The service hatch at the tail of a delivery vehicle is shut by a quarter-turn cam lock. Design the fixed part that the cam catches behind.

Take the lock's axis and the cam's inner face as datum. The cam is 3 mm thick and 18 mm wide. When locked it points sideways, and its tip is 36 mm from the axis. A ramp on its outer side, centred 27 mm from the axis, rises to 6 mm above the datum face and draws the hatch in.

The only structure nearby is a steel chassis tube running across the vehicle, 40 mm high. Along the lock's axis its face lies 25 mm inward of the datum face. The axis meets it near mid-height, about 8° off square, and rises outward.

Somebody may pull at the locked hatch with 200 N. Road spray reaches the part. 200 a year.

The cam needs something outside it to pull against, while the only support lies inside it. That makes the part a hook: a neck that rises from the tube past the cam's tip, and a nose that turns back over the ramp.

The neck starts 41 mm from the lock's axis, which leaves 5 mm beyond the cam's tip. The nose reaches back to 18 mm, so it covers the ramp's middle at 27 mm. Its underside stands 6.1 mm above the datum face, 0.1 mm clear of the ramp's top.

All of this lies in one plane, so I laser-cut it from 10 mm S355, which welds to the tube and is coated with it. The nose is 10 mm deep. 200 N at a 14 mm lever gives 2.8 N m and 17 MPa at its root. The foot is 20 mm wide for the weld, and the inner corner has a 3 mm radius.

The tube's face leans 8° across the plate's thickness. A square-cut foot would touch it only with its upper edge, 24.3 mm inward of the datum face, and its lower edge would stand 1.4 mm off. So I cut the plate 1.4 mm longer and have the foot ground to 8°. Flat on the tube, the hook is then in line with the lock's axis, and the jig only has to hold it in its place on that face for the weld.

The model, in CadQuery:

```python
"""Tail keeper. A hook on the chassis tube, behind which the tail lock's cam turns; x runs from the lock's axis, y outward from the cam's inner face, and the axis lies at mid-thickness, z = 5."""

import cadquery as cq

LOCK_CAM = 27
CAM_T = 3
LUG_T = 10

rail, face, clear = -25.74, 2 * CAM_T + 0.1, LOCK_CAM + 14
lean = 1.4383  # the tube's face draws back this far over the plate's thickness


def corner(x, y):
    """The upright edge at a corner of the plate."""
    return cq.selectors.NearestToPointSelector((x, y, LUG_T / 2))


hook = (
    cq.Workplane("XY")
    .polyline([
        (clear, rail),
        (clear + 20, rail),
        (clear + 14, face + 10),
        (LOCK_CAM - 9, face + 10),
        (LOCK_CAM - 9, face),
        (clear, face),
    ])
    .close()
    .extrude(LUG_T)
    .edges(corner(clear + 14, face + 10)).fillet(8)
    .edges(corner(LOCK_CAM - 9, face + 10)).fillet(3)
    .edges(corner(clear, face)).fillet(3)
)

# the foot is ground to the tube's leaning face
tube = (
    cq.Workplane("YZ")
    .polyline([(rail, 0), (rail + lean, LUG_T), (rail - 5, LUG_T), (rail - 5, 0)])
    .close()
    .extrude(clear + 40)
)

result = hook.cut(tube)
```
